This ring goes round the forearm and carries the drives of a worn haptic robot; five are needed a year, for dry indoor use. Measured from its axis and mid-plane, three motor cases at 0, 120 and 240° each clasp a flange 7 mm thick, with room for it out to 84.3 mm radius, and seat on a 75 mm radius beside it; each has M3 screws at 80 mm radius, at its middle and 20° to either side, and 2 mm pins at 10° to either side. Two board cases at 60 and 180° take M3 screws on the same circle, 17.5° to either side. A brace flange 20 mm wide bears inside on a 70 mm radius, with M4 threads from 62 to 68 mm radius at 60 and 300°. Each drive twists its seat with up to 2.4 N m about the tangent.

The neighbours ask for a flat flange outside and a cylindrical seat inside, so the section is a band 5 mm thick and 20 mm wide with a 7 mm rib out to 84 mm. The rib gives the ring 14 mm of depth and takes all the case screws in 3.4 mm holes. I print it flat in ABS, with supports under the rib, the bosses and the band, whose edge lies 3 mm above the bosses' lowest point, and drill the 2 mm pin holes, because they locate the cases.

The two M4 screws need a seat far enough out for a 20 mm screw to fill the flange's threads. Bosses of 26 mm diameter put that seat at 82.5 mm radius, so the tip ends at 62.5 mm. The heads sink into the bosses, which taper to 16 mm. Toward each boss the rib widens outward to 87 mm and runs into it without a sharp corner. A third boss stands at 180°.

The part in FreeCAD (millimetres):

```python
"""Base ring."""

import math
import FreeCAD as App
import Part
from FreeCAD import Vector

LEGS = {"A": 0, "B": 120, "C": 240}
LEAD_IN = 0.3
CLEAR = {2: 2.2, 2.2: 2.4, 2.5: 2.6, 2.9: 3.2, 3: 3.4, 4: 4.5, 5: 5.2}
SINK = {2: 4.2, 2.2: 4.6, 2.9: 6, 3: 6, 4: 7.6}  # counterbores
SPRING_PIN_D = 2
BAND_W, RIB_W = 20, 7
BASE_R, BASE_BAND_R, BASE_RIB_R = 70, 75, 84
BASE_SCREW_R = 80
CASE_SCREW_ANGLES, CASE_PIN_ANGLES = (-20, 0, 20), (-10, 10)
BOSS_ANGLES = (60, 180, 300)
BOSS_D, BOSS_TIP_D, BOSS_SHOULDER_R, BOSS_TIP_R, BOSS_SEAT_R = 26, 16, 83, 89, 82.5
BOSS_RECESS_D, BOSS_RECESS_DEPTH = 17, 2
RIB_FLARE_W, RIB_FLARE_ANGLE, RIB_FLARE_END = 5, 19, (87, 7)
BOX_ANGLES = (60, 180)
FOOT_ANGLE = 17.5
X, Y, Z = Vector(1, 0, 0), Vector(0, 1, 0), Vector(0, 0, 1)


def polar(r, angle, z=0):
    return Vector(r * math.cos(math.radians(angle)), r * math.sin(math.radians(angle)), z)


def radial(shape, angle):
    """Turn a shape from the Z axis to a radius: z outward, x along the circle."""
    rotation = App.Rotation(Z, angle) * App.Rotation(Y, Z, X, "ZXY")
    return shape.transformed(App.Placement(Vector(), rotation).toMatrix())


def disc(d, z0, z1, at=Vector()):
    return Part.makeCylinder(d / 2, abs(z1 - z0), at + Vector(0, 0, min(z0, z1)))


def counterbored(d, seat, depth, above=15):
    """A screw's clearance hole, down from the face that its head bears on."""
    return [disc(CLEAR[d], seat, seat - depth), disc(SINK[d], seat, seat + above)]


def ribbed_section(inner, band, rib):
    """The section of a ring or arc."""
    corners = [
        (inner, -BAND_W / 2, 0.8),
        (inner, BAND_W / 2, 0.8),
        (band, BAND_W / 2, 0.8),
        (band, RIB_W / 2, 0),
        (rib, RIB_W / 2, 1.5),
        (rib, -RIB_W / 2, 1.5),
        (band, -RIB_W / 2, 0),
        (band, -BAND_W / 2, 0.8),
    ]
    points = [Vector(x, 0, z) for x, z, r in corners]
    ends = []
    for i, (x, z, r) in enumerate(corners):
        p = points[i]
        before = (points[i - 1] - p).normalize()
        after = (points[(i + 1) % len(points)] - p).normalize()
        ends.append((p + before * r, p + after * r))
    edges = []
    for i, (x, z, r) in enumerate(corners):
        start, end = ends[i]
        edges.append(Part.LineSegment(ends[i - 1][1], start).toShape())
        if r:
            center = start + end - points[i]
            middle = center + (points[i] - center).normalize() * r
            edges.append(Part.Arc(start, middle, end).toShape())
    return Part.Face(Part.Wire(edges))


def rib_flare():
    """The rib rises toward a boss on the x axis."""
    z = -RIB_FLARE_W / 2
    root = polar(BASE_RIB_R - LEAD_IN, RIB_FLARE_ANGLE, z)
    end = Vector(*RIB_FLARE_END, z)
    # the arc leaves the root at a right angle to the radius
    normal = polar(1, RIB_FLARE_ANGLE)
    chord = end - root
    r = chord.dot(chord) / (2 * chord.dot(normal))
    center = root + normal * r
    middle = center + ((root + end) * 0.5 - center).normalize() * abs(r)
    root2, middle2, end2 = [Vector(p.x, -p.y, p.z) for p in (root, middle, end)]
    inside = Part.makePolygon([
        root2,
        polar(BASE_SCREW_R, -RIB_FLARE_ANGLE, z),
        Vector(BASE_SCREW_R, 0, z),
        polar(BASE_SCREW_R, RIB_FLARE_ANGLE, z),
        root,
    ])
    outline = Part.Wire([
        Part.Arc(root, middle, end).toShape(),
        Part.LineSegment(end, end2).toShape(),
        Part.Arc(end2, middle2, root2).toShape(),
        *inside.Edges,
    ])
    return Part.Face(outline).extrude(Vector(0, 0, RIB_FLARE_W))


def make_base_ring():
    ring = ribbed_section(BASE_R, BASE_BAND_R, BASE_RIB_R).revolve(Vector(), Z, 360)
    flare = rib_flare()
    ring = ring.multiFuse([flare.rotated(Vector(), Z, angle) for angle in BOSS_ANGLES]).removeSplitter()

    boss = disc(BOSS_D, BASE_R + LEAD_IN, BOSS_SHOULDER_R).fuse(
        Part.makeCone(BOSS_D / 2, BOSS_TIP_D / 2, BOSS_TIP_R - BOSS_SHOULDER_R, Vector(0, 0, BOSS_SHOULDER_R))
    )
    ring = ring.multiFuse([radial(boss, angle) for angle in BOSS_ANGLES]).removeSplitter()

    recess = disc(BOSS_RECESS_D, BASE_R - BOSS_RECESS_DEPTH, BASE_R + BOSS_RECESS_DEPTH)
    cuts = [recess] + counterbored(4, BOSS_SEAT_R, BOSS_SEAT_R - BASE_R)
    for cut in cuts:
        ring = ring.cut([radial(cut, angle) for angle in BOSS_ANGLES])

    screws = [leg + a for leg in LEGS.values() for a in CASE_SCREW_ANGLES] + [box + a for box in BOX_ANGLES for a in (-FOOT_ANGLE, FOOT_ANGLE)]
    pins = [leg + a for leg in LEGS.values() for a in CASE_PIN_ANGLES]
    holes = [disc(CLEAR[3], -BAND_W / 2, BAND_W / 2, polar(BASE_SCREW_R, a)) for a in screws]
    holes += [disc(SPRING_PIN_D, -BAND_W / 2, BAND_W / 2, polar(BASE_SCREW_R, a)) for a in pins]
    return ring.cut(holes).removeSplitter()


result = make_base_ring()
Part.show(result)
```
